One small part locks the swinging latch of a wafer cassette, by standing in a hole in the latch arm.

- It sits in the base plate, 5 mm thick, in a 6.00 mm hole. The inner side has a counterbore 8.2 mm across and 1.2 mm deep, which another part covers once assembled.
- The arm lies on the plate's outer face. It is 6 mm thick, and its 6 mm hole opens toward the plate in a 90° cone, 10.4 mm across.
- Pushing the arm 4.5 mm off the plate must free it. It then slides over the part's end.
- Side load when locked: 660 N.
- It may not work loose in repeated bakes at 550 °C. Grease and adhesive are ruled out.
- 100 a year.

Its height is caught between two limits. The arm's cone is 2.2 mm deep, so the pin must reach beyond that to bear on the straight part of the hole, yet stay under the 4.5 mm push. I make it 4 mm, which frees with 0.5 mm to spare.

Outside the plate it is 5.95 mm across, with a 0.3 mm chamfer to enter the hole. The load acts about 3 mm up: 660 × 3 / 20.7 is near 95 MPa, which 316 carries.

Inside the plate it is 6.03 mm, a press fit. Heat may ease that fit, so there is also a head, 8 mm across and 1 mm thick, in the counterbore: it can't pass outward, and the covering part stops it inward. It is turned from bar and thinly coated, because the arm rubs on it dry.

The model, in build123d:

```python
"""Index pin. Pressed into the base plate, whose outer face is z = 0; the part that covers the counterbore shuts its head in"""

from build123d import *

PLATE_T = 5
INDEX_D = 6
INDEX_L = 4
INDEX_TIGHT, INDEX_HEAD_D, INDEX_HEAD_T, HEAD_PLAY = 0.03, 8, 1, 0.2
PIN_PLAY = 0.05
PIN_CHAMFER = 0.3
UP = (Align.CENTER, Align.CENTER, Align.MIN)

with BuildPart() as pin:
    with Locations((0, 0, HEAD_PLAY - PLATE_T)):
        Cylinder(INDEX_HEAD_D / 2, INDEX_HEAD_T, align=UP)
        Cylinder((INDEX_D + INDEX_TIGHT) / 2, PLATE_T - HEAD_PLAY, align=UP)
    Cylinder((INDEX_D - PIN_PLAY) / 2, INDEX_L, align=UP)
    chamfer(pin.edges().sort_by(Axis.Z)[-1], PIN_CHAMFER)

result = pin.part
```
